Holds two barrel sensors, 6.5 mm across, upright beside a round gripper body.

- Datum: the body's axis, and the height of an M3 thread in its side; angles from that thread.
- Body: 31.75 mm radius, thread 5.4 deep.
- First target, at -15°: the underside of a bronze jaw, 6.35 wide, at z = 8.7, with a slot 2.7 wide along its middle to within 1 of the outer end. Its outer end is at radius 36.8 when fully open and 29.3 when closed; a stop screw can shorten the opening until it ends at 30.5. The sensor must see the open jaw only.
- Second target, at +15°: a magnet inside the body at radius 26.3, between z = -2 and 4 at rest, 6.3 higher when raised.
- Each sensor is set in height by the user and then held.
- Nothing may reach beyond radius 47 or touch the jaws.
- No load except cable pull; 300 a year.

Both sensors stand parallel to the body's axis, so one block with two bores does the job. It is milled from 6061-T6 as a sector that fits the body's curve. That saddle stops it turning on its single M3 screw.

- The bores are 6.55 mm wide at radius 36.2, at ±15°. An open jaw covers only about 40 % of the first sensor, because of its slot; a closed one is clear of it. That partial cover needs a switching test. When the stop screw shortens the opening, the cover shrinks, and below about 3.6 mm of travel per jaw it is nil: the block as drawn then misses the open jaw. At the shortest setting the jaw ends inside the body's radius, where no bore can follow, so the stop must stay at its widest setting wherever this sensor is used.
- Between bore and body 1.2 mm of wall remains.
- Outside, the block reaches 42.5 mm. That leaves 3 mm of wall for a radial M3 clamp screw at each sensor.
- The block is 15.6 mm high, which gives each barrel a long hold. Its top is at z = 4, 4.7 mm below the jaws.
- The fixing screw's head is sunk to a seat at radius 39.2, so an M3 × 12 takes about 4.5 mm of thread.

CAD program (build123d, mm):

```python
"""Sensor bracket. Here z = 0 is its underside, 11.6 below the thread that the brief measures from."""

from collections import namedtuple
from build123d import *

Tap = namedtuple("Tap", "d pitch depth")
SEAM_EDGE = 0.2
MOUTH = 0.4                     # a hole's chamfer is this much wider than the hole
OUTER_D = 63.5
JAWS = 6
M3_CLEAR = 3.4
M3_HEAD = 5.9
BRACKET_R = 42.5
BRACKET_H = 15.6
BRACKET_END = 4.7
SENSOR_R, SENSOR_D, SENSOR_ANGLE = 36.2, 6.55, 90 / JAWS
BRACKET_SCREW_Z = 11.6
BRACKET_SEAT_R = 39.2
CLAMP_TAP = Tap(3, 0.5, 4.5)
R = OUTER_D / 2


def around(r, angles, z=0.0, below=False):
    """Places on a circle; below: for what goes in from underneath."""
    return [Rot(0, 0, a) * Pos(r, 0, z) * Rot(180 * below, 0, 0) for a in angles]


def radial(r, angle, z, y=0.0):
    """A place whose z points away from the axis."""
    return Rot(0, 0, angle) * Pos(r, y, z) * Rot(0, 90, 0)


def bracket_outline():
    """A sector about the body's axis; each end is parallel to the radius through its sensor bore."""
    with BuildSketch() as outline:
        Circle(BRACKET_R)
        Circle(R, mode=Mode.SUBTRACT)
        for side in (1, -1):
            split(bisect_by=Plane.XZ.rotated((0, 0, side * SENSOR_ANGLE)).offset(-side * BRACKET_END), keep=Keep.TOP if side > 0 else Keep.BOTTOM)
    return outline.sketch


with BuildPart() as bracket:
    extrude(bracket_outline(), BRACKET_H)
    chamfer(bracket.edges().filter_by(Plane.XY), SEAM_EDGE)
    with Locations(*around(SENSOR_R, (SENSOR_ANGLE, -SENSOR_ANGLE), BRACKET_H)):
        CounterSinkHole(SENSOR_D / 2, (SENSOR_D + MOUTH) / 2, counter_sink_angle=90)
    with Locations(radial(BRACKET_R, 0, BRACKET_SCREW_Z)):
        CounterBoreHole(M3_CLEAR / 2, M3_HEAD / 2, BRACKET_R - BRACKET_SEAT_R)
    with Locations(*[radial(BRACKET_R, a, BRACKET_H / 2) for a in (SENSOR_ANGLE, -SENSOR_ANGLE)]):
        Hole(CLAMP_TAP.d / 2, CLAMP_TAP.depth)

result = bracket.part
```
